- Keeps a robot reducer's grease away from the cables that rise through its middle.
- Datum: the fixed face on which the reducer sits; heights are upward from it.
- The reducer's fixed member has a recess 66.5 mm across and 4.1 mm deep in that face, then a 50 mm bore up to about 47 mm. Grease must not creep down this bore.
- Above it, parts with bores of 52 mm and more turn round the tube.
- A rotary lip seal for a 50 mm shaft, in the turning housing, runs on it from 113 to 120 mm, ±170° at 150°/s.
- Inside: a plastic cable liner, 43.7 mm outside.
- 1,000 a year.

A lip seal runs on this tube, so it needs a smooth, hard-wearing surface. The tube is turned from hollow bar of steel C45, which alone would miss this: plain C45 has about 200 HB where the seal wants 45 HRC, and turning leaves a fine spiral that can carry grease past the lip. So the seal's track, from 110 to 123 mm, is induction-hardened to at least 45 HRC, only about 1 mm deep so that the wall keeps a tough inside, and then plunge-ground to Ra 0.2 to 0.8 µm. The outside is 49.96 mm, to slide into the 50 mm bore and suit the seal. The 44 mm bore clears the liner and leaves a 3 mm wall.

A flange of 66 × 4 mm drops into the reducer's recess and is shut in when the reducer is bolted down, so the tube needs no screws and has 0.1 mm of end play. A groove from 12 to 14.2 mm above the face holds a 1.5 mm O-ring that closes the bore; 1.8 mm of wall remains under it. The tube is 130 mm long and ends 10 mm above the seal. A 1 mm chamfer at the top would be too small to lead the seal's lip on safely: the lip faces the grease, so it meets the tube's end head-on, and an end 47.96 mm across can fold or cut it. So the top 4 mm taper to 46.4 mm, with the edges rounded by 2 mm where the taper starts and 0.3 mm at the tip. The chamfer in the bore is 0.5 mm there, as 1 mm would leave only 0.2 mm of end face; this leaves 0.7 mm, of which the rounding takes 0.2 mm.

CAD program (CadQuery, mm):

```python
"""Centre tube."""

import cadquery as cq

LEAD_IN = 0.5
SLIP = 0.04
TUBE_SEAL = (47.5, 1.5)
SQUEEZED = 0.8
TUBE_D = 50
TUBE_BORE = 44
TUBE_L = 130
TUBE_FLANGE = (66, 4)
TUBE_GROOVE = (TUBE_D - 2 * SQUEEZED * TUBE_SEAL[1], 12, 14.2)  # root, from, to
TUBE_TAPER = (46.4, 4)  # across the tip, long; it leads the seal's lip on

# The seal's track, from 110 to 123, is induction-hardened to at least 45 HRC and plunge-ground to Ra 0.2 to 0.8.
TUBE_OUTSIDE = [
    (TUBE_FLANGE[0] / 2 - 1, 0),
    (TUBE_FLANGE[0] / 2, 1),
    (TUBE_FLANGE[0] / 2, TUBE_FLANGE[1]),
    ((TUBE_D - SLIP) / 2, TUBE_FLANGE[1]),
    ((TUBE_D - SLIP) / 2, TUBE_L - TUBE_TAPER[1]),
    (TUBE_TAPER[0] / 2, TUBE_L),
]
TUBE_INSIDE = [
    (TUBE_BORE / 2 + 1, 0),
    (TUBE_BORE / 2, 1),
    (TUBE_BORE / 2, TUBE_L - LEAD_IN),
    (TUBE_BORE / 2 + LEAD_IN, TUBE_L),
]

tube = (
    cq.Workplane("XZ")
    .polyline(TUBE_OUTSIDE + TUBE_INSIDE[::-1])
    .close()
    .revolve(360, (0, 0), (0, 1))
)

# Round both ends of the taper
tube = tube.edges(cq.selectors.NearestToPointSelector((0, 0, TUBE_L - TUBE_TAPER[1]))).fillet(2)
tube = tube.faces(">Z").edges(cq.selectors.RadiusNthSelector(-1)).fillet(0.3)

root, z0, z1 = TUBE_GROOVE
groove = cq.Workplane("XY", origin=(0, 0, z0)).circle(root).circle(root / 2).extrude(z1 - z0)

result = tube.cut(groove)
```
